A slide is locked by squeezing a thin steel strip, fixed to its base, between a shoe and this backing piece, which travels with the carriage. Datum: the slide's side face (d = 0, outward) and underside (z = 0); x is measured from the shoe.

- Base side face: up to z = 16.5, and the piece slides past it. Carriage side face: z = 17 to 25, and the piece is clamped against it.
- Strip: inner face at d = 4, z = 7 to 18, 0.76 mm thick. It must run freely when unlocked.
- Shoe: 6 mm across at z = 16, pressing with 1,000 N.
- A block 38 mm long and 25 mm high covers the piece from d = 4 outward. Its M3 screws lie at x = ±13. Those at z = 21 go on into the carriage. Those at z = 4 end at d = 1 and must hold piece and block together.
- Saline drips.

Yearly number: 200.

The piece fills the space between slide and strip: 4 mm thick where it bears on the carriage, above z = 17. Below that its back is cut 0.5 mm deeper, so it passes the base without rubbing. The shoe presses only 1 mm below the carriage's edge, and little bending results.

In the strip's path only a pad behind the shoe stays at full height, 8 mm wide at its narrowest. To either side the face is relieved by 0.5 mm over a width of 12 mm, which gives the 11 mm strip room to run free.

The upper holes are 3.4 mm, for the screws that go on into the carriage. The lower ones are tapped M3. The screws find only 3 mm of thread there, and that is one reason for stainless steel over aluminium; the other is the rubbing strip.

I chose 303 because it cuts easily, but the sulphur that makes it do so also lets saline pit it. The piece must be made from 316 instead, which cuts more slowly but stands up to such drips far better. I mill pad, reliefs and holes first, then the stepped back.

The part in build123d (millimetres):

```python
"""Lock plate."""

from build123d import *

M3 = 3
M4 = 4
M6 = 6
CLEAR = {M3: 3.4, M4: 4.3, M6: 6.6}
SLIDE_H = 25
GAP = 0.5
TRACK_Z = SLIDE_H / 2
RAIL_H = 8
BLOCK_L = 38
BLOCK_HOLES = (26, 17)
BACK_T = 4
CHANNEL_W = 12
PAD_L = 8
RAIL_TOP = TRACK_Z + RAIL_H / 2
FLANGE_Z = RAIL_TOP + GAP
SIGNS = (-1, 1)
BLOCK_X = [s * BLOCK_HOLES[0] / 2 for s in SIGNS]
BLOCK_Z = [TRACK_Z + s * BLOCK_HOLES[1] / 2 for s in SIGNS]
HIGH = (Align.CENTER, Align.CENTER, Align.MAX)


def beside(y, points, way):
    """Places (x, z) on an upright face at y, which looks along way * Y."""
    return [Pos(x, y, z) * Rot(-90 * way, 0, 0) for x, z in points]


def bore(d, deep):
    """A hole that goes in from each of the current places."""
    Cylinder(d / 2, deep, align=HIGH, mode=Mode.SUBTRACT)


with BuildPart() as plate:
    with BuildSketch(Plane.YZ):  # the step clears the slide's base
        Polygon((GAP, 0), (BACK_T, 0), (BACK_T, SLIDE_H), (0, SLIDE_H), (0, FLANGE_Z), (GAP, FLANGE_Z), align=None)
    extrude(amount=BLOCK_L / 2, both=True)
    with BuildSketch(Plane.XZ.offset(-BACK_T)):  # the strip runs free of all but the pad behind the shoe
        with Locations(*[(s * (PAD_L + BLOCK_L) / 2, TRACK_Z) for s in SIGNS]):
            SlotOverall(BLOCK_L, CHANNEL_W)
    extrude(amount=GAP, mode=Mode.SUBTRACT)
    for z, d in zip(BLOCK_Z, (M3, CLEAR[M3])):
        with Locations(*beside(BACK_T, [(x, z) for x in BLOCK_X], 1)):
            bore(d, BACK_T)

result = plate.part
```
